Ten upright fingers push a row of bags off a roller table, and this beam ties them together underneath. From its middle the fingers stand at ±58, ±174, ±290, ±406 and ±522 mm. At the ends it meets two roller carriers, 1,150 mm apart between their inner faces, which keep it from tipping. Two chains pull it, at -376 and +404 mm, on a line 52 mm below its axis.

The drive can pull 1,750 N at peak, and the bags may resist as high as 195 mm above the axis. Finger tips should stay within about 2 mm of each other. The space is 80 mm deep in the direction of travel, and from 44 mm below the axis to 87 mm above it. From +450 to +550 mm, though, the drive's gearmotor stands under the end of the push, its top 30 mm below the axis, and its bracket rises higher toward the table's side. Expect dust and soil from the bags. Yearly need: 20.

Twisting rules here, more than bending. The push and the pull lie 195 + 52 = 247 mm apart, so the beam carries 1,750 × 0.247 = 432 N m, half to each end. A closed section suits that, and I take 40 x 40 x 3 mm tube in S235.

The shear is 216,000 / (2 × 37² × 3) = 26 MPa. The middle twists by about 0.005 rad, which moves the finger tips there by 1 mm, inside the 2 mm allowed. Bending between the chains reaches about 87 N m, or 17 MPa.

The tube stays within the space, though it passes only about 8 mm from the gearmotor's bracket, and its flat faces give fingers and chain lugs a square seat for welding. It is sawn to 1,150 mm with no holes. The roller carriers are welded over its ends and shut out dirt, except at two 5 mm holes in each, which hold the hollow pins of a wear pad. A dab of silicone in each pin closes them.

The model, in CadQuery:

```python
"""Comb beam."""

import cadquery as cq

T12 = 12.7
CHANNEL_DEEP = 25
ROLLER_SEAT = CHANNEL_DEEP + 3  # from a channel's back to the plate that carries its rollers
COMB_HALF = 627.5
RAIL_BACK, COMB_TUBE = (12, 40), (40, 40, 3)
COMB_END = COMB_HALF - RAIL_BACK[0] - ROLLER_SEAT


def sawn(plane, length, w, h, wall=0):
    """Flat bar or hollow section, centred on the plane."""
    bar = cq.Workplane(plane).box(w, h, length)
    if wall:
        bore = cq.Workplane(plane).box(w - 2 * wall, h - 2 * wall, length)
        along = cq.selectors.ParallelDirSelector(bar.plane.zDir)
        bar = bar.edges(along).fillet(2 * wall).cut(bore.edges(along).fillet(wall))
    return bar


result = sawn("YZ", 2 * (COMB_END - T12), *COMB_TUBE)
```
